Needed: 1,500 a year of a harmonic reducer's flexible output gear. Datum: its brim's front face, z = 0, rearward positive.
- Ring gear: 202 teeth, module 0.206, tips 41.37 mm, roots 41.98, flanks 28.3°, from z = 17 to 26. This gear has 200 teeth.
- A bearing 40 mm across, z = 19.4 to 25.4, lifts the wall 0.19 mm at two opposite places.
- Brim: in an 80 mm bore, clamped by a bearing ring from z = 2.5. On a 74 mm circle: twelve M3 bolts at 15° and every 30°, four M3 screws at 0, 90, 180, 270°, and a pressed 2 m6 dowel at 30°.
- O-rings seal the brim between 60.5 and 68.1 mm.
- Fixed ring, bore 45, from z = 3.5; cover at z = 27; 31 mm hub inside to z = 7.5.
- 31 N m rated, 70 at starts, 143 shock; 7,000 flexes a minute for 6,000 h; grease.

Billions of flexes call for a tough steel and thin, smooth walls. The blank is 42CrMo4, forged as a thick hat so that the grain follows the wall. It is tempered to 38 HRC before turning, because a wall this thin would warp in the furnace.

The tube is 0.26 mm thick. At 143 N m its shear is 143,000 / (2π × 20.13² × 0.26) = 216 MPa, about a third of shear yield. The diaphragm thins from 0.4 to 0.25 mm in its middle, so that it gives as the mouth goes oval.

The teeth are hobbed on the last 7 mm, with a 2 mm ramp into the tube. Full depth starts 16.3 mm behind the brim, which leaves room for a hob 30 mm across. The wall bends as a cone and lifts most at the mouth, so each flank tapers by 0.2° toward it.

Tumbling rounds the tooth edges. At 70 N m the roots as hobbed are estimated slightly above their fatigue limit, so no gear goes into service unpeened: after tumbling, the teeth are shot peened all round, with 0.05 mm shot that reaches into the 0.15 mm root arcs. The compression this leaves in their skin typically raises the limit of such steel by a tenth or more, against that slight excess. Brim and bore are masked, and the teeth are gauged over pins only afterwards, because peening can swell the thin rim by a few microns.

CAD program (CadQuery, mm):

```python
"""Flexspline. The wave generator springs the mouth oval, and so into mesh at two places."""

import math
import cadquery as cq

LEAD_IN = 0.3  # chamfer at the mouth of a seat
PILOT_PLAY = 0.02  # the middle of H7/h5, taken off the inner part; it lets the cam stand 0.013 off the ring gear's centre, which balls and rim take up elastically
MODULE = 0.206
FLEX_TEETH = 200
FLANK_ANGLE = 28.3
TOOTH_T = 0.284  # on the flexspline's pitch circle, at the teeth's front end
ADDENDUM, DEDENDUM, FLEX_ROOT_RISE = 0.13, 0.165, 0.08  # the flexspline's; its root is one arc of that height, shot peened after tumbling with 0.05 mm shot
LEAD_TAPER = 0.2  # degrees a flank: the hat bends as a cone and its mouth goes deepest, so the teeth thin evenly toward it
FLEX_PITCH_D = MODULE * FLEX_TEETH
BOLT_HOLE = 3.5
FRONT_CIRCLE, FRONT_BOLTS = 74, 12
SCREWS = 4  # on each side, to keep the unit together; the host's bolts at 2 N m hold 210 N m on either face
FRONT_SCREW_ANGLES = [360 * k / SCREWS for k in range(SCREWS)]
FRONT_BOLT_ANGLES = [360 * (k + 0.5) / FRONT_BOLTS for k in range(FRONT_BOLTS)]
DOWEL_D = 2
BRIM_DOWEL_ANGLE = 30
CROSS_D = 80
WAVE_D = 40
BRIM_T, BRIM_BORE = 2.5, 59
FLEX_L, TUBE_WALL = 25.8, 0.26
DIAPHRAGM_END, DIAPHRAGM_MID = 0.4, 0.25
KNEE_R, BRIM_FILLET = 1.2, 0.8
TOOTH_W, TOOTH_RAMP, MOUTH_CHAMFER = 7, 2, 0.15
FLEX_TIP_D = FLEX_PITCH_D + 2 * ADDENDUM
TUBE_D = WAVE_D + 2 * TUBE_WALL


def polar(radius, angle):
    return radius * math.cos(math.radians(angle)), radius * math.sin(math.radians(angle))


def on_circle(diameter, angles):
    return [polar(diameter / 2, angle) for angle in angles]


def flank_point(diameter, width):
    """Where a flank crosses that diameter, in a gap of that width about the x axis."""
    return polar(diameter / 2, math.degrees(width / diameter))


def flex_gap(z):
    """One gap of the flexspline, about x, at that distance from the brim's front face."""
    tooth = TOOTH_T - 2 * (z - FLEX_L + TOOTH_W) * math.tan(math.radians(LEAD_TAPER))
    root_d, past_d = FLEX_PITCH_D - 2 * DEDENDUM, FLEX_PITCH_D + 2 * DEDENDUM
    foot, top = [flank_point(d, math.pi * d / FLEX_TEETH - tooth + (d - FLEX_PITCH_D) * math.tan(math.radians(FLANK_ANGLE)))
                 for d in (root_d + 2 * FLEX_ROOT_RISE, past_d)]
    return (
        cq.Workplane("XY", origin=(0, 0, z))
        .moveTo(*foot)
        .lineTo(*top)
        .lineTo(top[0], -top[1])
        .lineTo(foot[0], -foot[1])
        .threePointArc((root_d / 2, 0), foot)
        .close()
        .val()
    )


def flexspline_section():
    """Half section of the hat before its teeth are cut; z = 0 is the brim's front face."""
    bore, tube, tip, brim = WAVE_D / 2, TUBE_D / 2, FLEX_TIP_D / 2, (CROSS_D - PILOT_PLAY) / 2
    teeth_z, face = FLEX_L - TOOTH_W, BRIM_T - DIAPHRAGM_END
    knee, foot = tube + KNEE_R, BRIM_BORE / 2 - BRIM_FILLET  # the diaphragm's two ends
    return (
        cq.Workplane("XZ")
        .moveTo(foot + BRIM_FILLET, face - BRIM_FILLET)
        .lineTo(BRIM_BORE / 2, LEAD_IN)
        .lineTo(BRIM_BORE / 2 + LEAD_IN, 0)
        .lineTo(brim - LEAD_IN, 0)
        .lineTo(brim, LEAD_IN)
        .lineTo(brim, BRIM_T - LEAD_IN)
        .lineTo(brim - LEAD_IN, BRIM_T)
        .lineTo(knee, BRIM_T)
        .radiusArc((tube, BRIM_T + KNEE_R), KNEE_R)
        .lineTo(tube, teeth_z - TOOTH_RAMP)
        .lineTo(tip, teeth_z)
        .lineTo(tip, FLEX_L - MOUTH_CHAMFER)
        .lineTo(tip - MOUTH_CHAMFER, FLEX_L)
        .lineTo(bore + MOUTH_CHAMFER, FLEX_L)
        .lineTo(bore, FLEX_L - MOUTH_CHAMFER)
        .lineTo(bore, face + knee - bore)
        .radiusArc((knee, face), bore - knee)
        .threePointArc(((knee + foot) / 2, BRIM_T - DIAPHRAGM_MID), (foot, face))
        .radiusArc((foot + BRIM_FILLET, face - BRIM_FILLET), BRIM_FILLET)
        .close()
    )


# Drawn round and unstrained, as it is made
gap = cq.Solid.makeLoft([flex_gap(FLEX_L - TOOTH_W - TOOTH_RAMP), flex_gap(FLEX_L)], True)
gaps = (
    cq.Workplane("XY")
    .polarArray(0, 180 / FLEX_TEETH, 360, FLEX_TEETH)
    .eachpoint(lambda loc: gap.moved(loc))
)
hat = (
    flexspline_section()
    .revolve(360, (0, 0), (0, 1))
    .copyWorkplane(cq.Workplane("XY", origin=(0, 0, BRIM_T)))
    .pushPoints(on_circle(FRONT_CIRCLE, FRONT_BOLT_ANGLES + FRONT_SCREW_ANGLES))
    .hole(BOLT_HOLE)
    .pushPoints(on_circle(FRONT_CIRCLE, [BRIM_DOWEL_ANGLE]))
    .cskHole(DOWEL_D, DOWEL_D + 2 * LEAD_IN, 90)
    .cut(gaps)
)

result = hat
```
